Background: a catapult carriage runs on steel rollers along an aluminium box rail, 70 mm wide with 2.5 mm walls, in sections 1,060 mm long. Its rollers need a harder surface along each of the rail's four edges.

What the surface must do:
- carry rollers 30 mm in diameter and 12 mm wide, whose outer ends are flush with the rail's sides;
- bear 1.7 kN on one roller, at up to 15 m/s;
- end with each rail section, so that the rail still comes apart;
- add no more than 1.5 mm to the rail's height on either face;
- live outdoors in wet grass without rusting.

Each rail section has four, and there are three sections: 480 pieces a year.

Straight on the aluminium, 1.7 kN over a 10 mm line under a 15 mm radius gives a contact pressure of about 460 MPa. Aluminium with a yield stress of 275 MPa just begins to give under its surface at that pressure, so repeated launches may roll a groove. On steel the pressure rises to about 680 MPa, over the 9.1 mm that the chamfers of roller and strip leave, but hard-rolled 301 yields at well over 900 MPa and does not rust.

The strip is 10 × 1 mm, a stock size that only needs cutting to 1,060 mm and its edges broken. One millimetre stays within the height allowed. Its 10 mm lie under the outer part of the 12 mm roller. Only the outer 2.5 mm lie over the rail's side wall; the rest lies over the hollow, where the rail's face gives a little, so the load crowds toward the wall. The roller's ends are chamfered by 0.6 mm, which also spans the strip's broken edge, so only 1.9 mm touch over the wall. Even if those 1.9 mm took all of the load, the pressure would rise to about 1,470 MPa. Under a roller, steel with a yield stress of 900 MPa begins to give at about 1,500 MPa.

There are no holes. The strip is bonded along its whole length, so no screw head lies in the rollers' way.

All the strip's edges, those at the ends too, are broken by 0.3 mm before it is bonded on. They lie along the rail's corners, where hands grip the sections, and hard steel with its edges left as cut can slice a finger. Where two sections meet, the broken ends leave a groove 0.6 mm wide, into which a 30 mm roller dips by only 0.003 mm.

CAD program (FreeCAD, mm):

```python
"""Track."""

import FreeCAD as App
import Part
from FreeCAD import Vector

EDGE = 0.3  # cut metal edges that a hand meets are broken so far
RAIL_LENGTH = 1060
TRACK = (10, 1)  # hard steel strips along the rail's four edges, which the rollers run on


def make_track():
    """Bonded on the rail over its side wall. The rollers' 1.7 kN would dent the bare aluminium."""
    track = Part.makeBox(RAIL_LENGTH, TRACK[0], TRACK[1], Vector(0, -TRACK[0] / 2, 0))
    return track.makeChamfer(EDGE, track.Edges)


result = make_track()
Part.show(result)
```
